This guard closes the side of a robot cell below its mid rail, and people must see through it. Sizes count from the middle of the bay and the top of the base plate. Posts stand from 700 to 780 either side; the rail spans 980 to 1,060 up. The guard lies against their inner faces on M6 studs in 10 mm sleeves, under washers 22 mm across: at ±714, heights 200, 610 and 1,020, and at ±240, height 1,020. Brackets hold its foot at ±240, height 20. Door sills and hinges occupy everything beyond ±700 up to a height of 95; higher up, doors swing beyond ±742. Conveyors need an opening 900 x 120 centred at 700 up, whose tunnel guard takes six M4 screws on 948 x 168. A person may lean on it with 500 N; moving parts pass 209 mm behind. Temperature varies by 20 K. 80 a year.

Polycarbonate, 6 mm thick, is clear and bends under a blow where acrylic would crack. I estimate that a 500 N lean bows it by 46 mm, well short of the 209; a test must confirm it.

The pane is 1,476 wide and laps 38 mm behind each post and 64 behind the rail, so its edges there stay covered. A push from outside hangs on the ten fixings. Below a height of 160 it narrows to 1,384, which clears sills and hinges by 8. It starts 3 mm above the base plate.

Heat sets the holes. Over 880 mm, polycarbonate outgrows steel by 880 x 56e-6 x 20 = 1.0 mm. Holes of 14 round 10 mm sleeves leave 2 mm, half of it for placing the studs. The tunnel guard's screws get 7 mm holes.

The pane is routed from sheet in one set-up. Its corners have a 5 mm radius and the port's 15.

CAD program (OpenSCAD, mm):

```openscad
// Bay pane, drawn lying flat: x runs along the bay from its middle, y up from the top of the base plate, z out of the cell.

$fn = 96;

CELL = 1560;
TUBE = 80;
SPAN = CELL - 2 * TUBE;
BASE_T = 25;
BASE_Z = 105;
MID_Z = 1150;
PANE_T = 6;
PANE_GAP = 3;
BAY_Z = BASE_Z + BASE_T;
// its fixings: the top row, those on the posts, those between, and their pitch down a post
BAY_TOP = MID_Z - BAY_Z;
BAY_SIDE = SPAN / 2 + 14;
BAY_INNER = 240;
BAY_PITCH = 410;
// the holes are wide, so that the pane can grow with heat
BAY_HOLE = 14;
BAY_RIM = 24;
BAY_R = 5;
BAY_NOTCH = [8, 160];  // its lower corners clear sills and door pivots: gap to the post, and height
CLEAT_HOLE = 20;
BAY_PORT = [900, 120];
BAY_PORT_Z = 700;
BAY_PORT_R = 15;
BAY_PORT_HOLE = 7;
eps = 0.01;

module drill(d, depth, holes) {
    for (at = holes)
        translate([at[0], at[1], -eps])
            cylinder(d = d, h = depth + 2 * eps);
}

module rounded(size, r) {
    offset(r = r)
        square([size[0] - 2 * r, size[1] - 2 * r], center = true);
}

BAY_STUDS = [
    for (s = [-1, 1], k = [0:2]) [s * BAY_SIDE, BAY_TOP - k * BAY_PITCH],
    for (s = [-1, 1]) [s * BAY_INNER, BAY_TOP]
];
BAY_SCREWS = [for (s = [-1, 1]) [s * BAY_INNER, CLEAT_HOLE]];
PORT_SCREWS = [
    for (i = [-1, 0, 1], j = [-1, 1])
        [i * (BAY_PORT[0] / 2 + BAY_RIM), BAY_PORT_Z + j * (BAY_PORT[1] / 2 + BAY_RIM)]
];

foot = SPAN / 2 - BAY_NOTCH[0];
side = BAY_SIDE + BAY_RIM;
half = [[foot, PANE_GAP], [foot, BAY_NOTCH[1]], [side, BAY_NOTCH[1]], [side, BAY_TOP + BAY_RIM]];

module outline() {
    // rounds the outer and the inner corners alike
    offset(r = BAY_R)
        offset(r = -2 * BAY_R)
            offset(delta = BAY_R)
                polygon(concat(half, [for (i = [3:-1:0]) [-half[i][0], half[i][1]]]));
}

difference() {
    linear_extrude(PANE_T)
        outline();
    translate([0, BAY_PORT_Z, -eps])
        linear_extrude(PANE_T + 2 * eps)
            rounded(BAY_PORT, BAY_PORT_R);
    drill(BAY_HOLE, PANE_T, concat(BAY_STUDS, BAY_SCREWS));
    drill(BAY_PORT_HOLE, PANE_T, PORT_SCREWS);
}
```
